The hollow cast lower arm of a welding robot has two round openings through which its sand core was held. Once the arm is clean they must be covered against spatter. A dust-tight joint isn't needed, as the hollow has another opening. No cables run inside, and the covers carry no load.

All sizes from the centre of the opening:

- Opening: 64 mm across.
- Seat: a milled aluminium pad, 83 mm square with rounded corners.
- Threads in the pad: four M5 on a 60 mm square.
- The cover may be taken off for inspection, with hand tools.
- Two per arm, 800 a year.

A flat plate is enough. I cut it by laser from 4.76 mm sheet in 5052-H32, which is light and takes the arm's paint; it needs no tool and no further machining.

At 78 mm square it stays 2.5 mm inside the pad on every side, and its 9 mm corners follow the pad's. It overlaps the 64 mm opening by 7 mm at the narrowest place. The four 5.5 mm holes lie on the diagonals, 42.4 mm from the centre, where there are 7.7 mm of closed metal between hole and opening. The plate is symmetrical, so it can't be fitted wrongly.

The model, in CadQuery:

```python
"""Port cover."""

import cadquery as cq

CLEAR = {3: 3.4, 4: 4.5, 5: 5.5, 6: 6.6, 8: 9, 10: 11, 12: 13.5}


def corners(w, h):
    return [(w / 2, h / 2), (-w / 2, h / 2), (-w / 2, -h / 2), (w / 2, -h / 2)]


PORT_BOLTS = corners(60, 60)
PORT_COVER, PORT_COVER_R, PORT_COVER_T = 78, 9, 4.76  # the core stands out through the ports

result = (
    cq.Workplane("XY")
    .rect(PORT_COVER, PORT_COVER)
    .extrude(PORT_COVER_T)
    .edges("|Z")
    .fillet(PORT_COVER_R)
    .faces(">Z")
    .workplane(origin=(0, 0, PORT_COVER_T))
    .pushPoints(PORT_BOLTS)
    .hole(CLEAR[5])
)
```
